A drone's gearbox has two upright output shafts, each driving a rotor by belt. Design the shaft. Heights are in mm from the middle of the gear's teeth.

- Spherical roller bearing, bore 30: −41 to −21.
- Gear wheel, bore 40, keyed: −15 to 21.
- Sealed spherical roller bearing, bore 40: 21 to 49.
- Seal sleeve, bore 40.1: 49 to 60.
- Belt pulley, bore 40, keyed: 60 to 114. It must come off for service.
- An M35 × 1.5 lock nut with tab washer clamps the stack from above.
- An oil pump's tang, 7.8 wide and 26 long, reaches up to −38 and is driven by the shaft.
- 213 N·m at 2,180 rpm; belt pull 5.5 kN at 87.
- The lower bearing has no nut.
- Low mass matters. 40 a year.

The belt's pull overhangs the upper bearing's middle by 52 mm, which gives 286 N·m there. At 40 mm outside and 18 mm bore that is 47 MPa, modest for quenched and tempered 42CrMo4 turning under a steady load. The through bore saves about 0.3 kg; a rubber bung closes its top, or it would let oil mist out of the gearbox and spray in.

One 48 mm collar under the gear carries the whole clamped stack: gear, bearing, sleeve, pulley. Below it a 38 mm step locates the lower bearing.

Fits differ by duty. The upper bearing seat is 40.01 mm and the pulley seat 39.96 mm, so the pulley slides off. The lower seat is 30.02 mm, because only its grip holds that bearing. Both bearing seats are ground in one holding to run true.

The gear drives the shaft through two opposite 12 mm keys, and one drives the pulley. A slot across the foot, 8 wide and 7 deep, has straight flanks up to the tang's tip. The thread's relief lies 3 mm inside the pulley, so the nut always pulls up tight.

CAD program (CadQuery, mm):

```python
"""Drive shaft. Two spherical roller bearings take the belt's pull, the upper one close under the pulley. Its gear wheel drives it through two keys; the slot in its foot turns the oil pump."""

import cadquery as cq

SPLIT_Z = 785
WHEEL_WIDTH = 30
BEARING_INSET = 21
DRIVE_BORE = 18
PUMP_SLOT = (8, 7)
B6206 = (30, 62, 16)
B22206, B22208, B22208_SEALED = (30, 62, 20), (40, 80, 23), (40, 80, 28)
SEAT_GRIP, SEAT_PLAY = 0.01, 0.04               # bearing and gear seats k5; the pulley's seat slides
FOOT_GRIP = 0.02                                # n5 on a drive shaft's hollow foot, where no nut clamps the bearing
KM7 = (35, 52, 8)
KM7_RELIEF = 32.6
TAB_SLOT = (6, 2.5)
THREAD_LENGTH, PULL_UP = 15, 3                  # a thread with its relief; the relief lies inside what the nut clamps
KEY_12 = (12, 8, 5)
PULLEY_KEY = 45
GEAR_KEY = 32
KEY_PAIR = (0, 180)
EDGE = 0.5
PULLEY_Z = 845
PULLEY_HEIGHT = 54
SHAFT_D = 48


def outline_of(outside, inside=(), z=0, edge=EDGE):
    """Half the section of a turned piece as (radius, z), from steps (diameter, length) upward; all outer corners are chamfered."""
    def stairs(steps):
        points, at = [], z
        for d, length in steps:
            points += [(d / 2, at), (d / 2, at + length)]
            at += length
        return points
    skin = stairs(outside)
    corners = skin + (stairs(inside)[::-1] or [(0, skin[-1][1]), (0, z)])
    points = []
    for before, (r, h), after in zip(corners[-1:] + corners, corners, corners[1:] + corners[:1]):
        u, v = cq.Vector(r - before[0], h - before[1]), cq.Vector(after[0] - r, after[1] - h)
        if r and edge and u.cross(v).z > 0 and min(u.Length, v.Length) > 2.1 * edge:
            u, v = u.normalized() * edge, v.normalized() * edge
            points += [(r - u.x, h - u.y), (r + v.x, h + v.y)]
        else:
            points.append((r, h))
    return points


def lock_thread(first):
    """The steps of a thread for a KM7 nut, with its relief toward the shoulder."""
    steps = [(KM7_RELIEF, PULL_UP), (KM7[0], THREAD_LENGTH - PULL_UP)]
    return steps[::-1] if first else steps


def keyseat(key, length, d, z, height, turn=0):
    """A round-ended seat for a parallel key on the +x side of a shaft, or so far round from there."""
    return (
        cq.Workplane("YZ")
        .workplane(offset=d / 2 - key[-1])
        .center(0, z)
        .slot2D(length, key[0], 90)
        .extrude(height)
        .rotate((0, 0, 0), (0, 0, 1), turn)
    )


def tab_slot(end, way):
    """Length, diameter and middle of the seat for a tab washer's tongue, which runs out at a shaft's upper (1) or lower (-1) end."""
    length = THREAD_LENGTH + TAB_SLOT[0]
    return length, KM7[0], end - way * (THREAD_LENGTH - EDGE - length / 2)


SEAT_40 = B22208[0] + SEAT_GRIP
SLIDE_40 = B22208[0] - SEAT_PLAY
COLLAR_D = 38
SLEEVE_Z = BEARING_INSET + B22208_SEALED[2]
PULLEY_ABOVE = PULLEY_Z - SPLIT_Z
DRIVE_SHAFT_FOOT, DRIVE_SHAFT_TOP = -BEARING_INSET - B22206[2], PULLEY_ABOVE + PULLEY_HEIGHT - PULL_UP + THREAD_LENGTH
DRIVE_FOOT_D = B22206[0] + FOOT_GRIP
DRIVE_SHAFT_STEPS = [(DRIVE_FOOT_D, B22206[2]), (COLLAR_D, 2), (SHAFT_D, BEARING_INSET - WHEEL_WIDTH / 2 - 2), (SEAT_40, WHEEL_WIDTH / 2 + SLEEVE_Z),
                     (SLIDE_40, DRIVE_SHAFT_TOP - THREAD_LENGTH - SLEEVE_Z), *lock_thread(False)]
DRIVE_SHAFT_OUTLINE = outline_of(DRIVE_SHAFT_STEPS, [(DRIVE_BORE, DRIVE_SHAFT_TOP - DRIVE_SHAFT_FOOT)], DRIVE_SHAFT_FOOT)
GEAR_KEY_Z, PULLEY_KEY_Z = 3, PULLEY_ABOVE + PULLEY_HEIGHT / 2 - 2

part = cq.Workplane("XZ").polyline(DRIVE_SHAFT_OUTLINE).close().revolve(360, (0, 0), (0, 1))
for turn in KEY_PAIR:
    part = part.cut(keyseat(KEY_12, GEAR_KEY, B22208[0], GEAR_KEY_Z, KEY_12[1], turn))
part = part.cut(keyseat(KEY_12, PULLEY_KEY, B22208[0], PULLEY_KEY_Z, KEY_12[1]))
part = part.cut(keyseat(TAB_SLOT, *tab_slot(DRIVE_SHAFT_TOP, 1), TAB_SLOT[0]))
pump_slot = (
    cq.Workplane("YZ")
    .center(0, DRIVE_SHAFT_FOOT)
    .slot2D(2 * PUMP_SLOT[1], PUMP_SLOT[0], 90)
    .extrude(B6206[0], both=True)
)

result = part.cut(pump_slot)
```
